Fixed friction face of a spring-applied holding brake in a servo motor. Datum: this friction face and the shaft axis.
- Friction disc: lining from 96 to 116 across, pressed on with 1290 N; it puts 24 N m into this part.
- The disc's boss, 68 across, stands 7 ahead of the datum and turns at up to 3000 rpm.
- Support: three spacers, 10 across, at radius 64 and 120° apart, each with an M5 screw that enters from the front.
- Room: 146 across; live terminals begin 9.3 ahead of the datum and need 3 of air.
- Dry, warm space; the brake holds and seldom stops a moving load.
- 6,000 a year.

A flat ring does the job: 142 mm outside to take in the spacers, and an 82 mm bore that clears the turning boss by 7 mm all round. The bore is also well inside the lining, so the full friction face is backed.

The thickness is 4.8 mm. Countersinks 11.2 mm across take the screw heads flush with the front, and everything stays well short of the terminals. The sinks are 2.85 mm deep, so about 2 mm of straight hole is left below each head. The torque is light on the screws: 24 / 0.064 / 3 = 125 N each.

Mild steel blanks cleanly and suits a brake that mostly holds. I blank the ring from plate, drill and countersink it in a jig, and grind both faces, because the lining needs a flat partner and the spacers a true seat.

The part in build123d (millimetres):

```python
"""Brake plate. z = 0 is the front, where the screws enter, and Z points rearward; the friction face, the brief's datum, is at z = 4.8."""

from math import cos, radians, sin
from build123d import *

CLEARANCE = {2.5: 2.7, 3: 3.4, 4: 4.5, 5: 5.5, 6: 6.6, 10: 11}
BRAKE_D = 142
PLATE_T = 4.8
PLATE_BORE = 82
PLATE_SINK_D = 11.2
SPACER_R = 64
SPACER_ANGLE = 20


def polar(radius, angle):
    return radius * cos(radians(angle)), radius * sin(radians(angle))


def circle_of(radius, count, start=0):
    return [polar(radius, start + k * 360 / count) for k in range(count)]


SPACERS = circle_of(SPACER_R, 3, SPACER_ANGLE)


def ring_section(bore, outside, start, end, edge=0.0):
    """The half section of a plain ring; its four edges are chamfered only if `edge` is given."""
    with BuildSketch(Plane.XZ) as section:
        with Locations((bore / 2, start)):
            Rectangle((outside - bore) / 2, end - start, align=Align.MIN)
        if edge:
            chamfer(section.vertices(), edge)
    return section.sketch


with BuildPart() as plate:
    revolve(ring_section(PLATE_BORE, BRAKE_D, 0, PLATE_T), Axis.Z)
    with Locations([Pos(x, y) * Rot(180, 0, 0) for x, y in SPACERS]):
        CounterSinkHole(CLEARANCE[5] / 2, PLATE_SINK_D / 2, counter_sink_angle=90)

result = plate.part
```
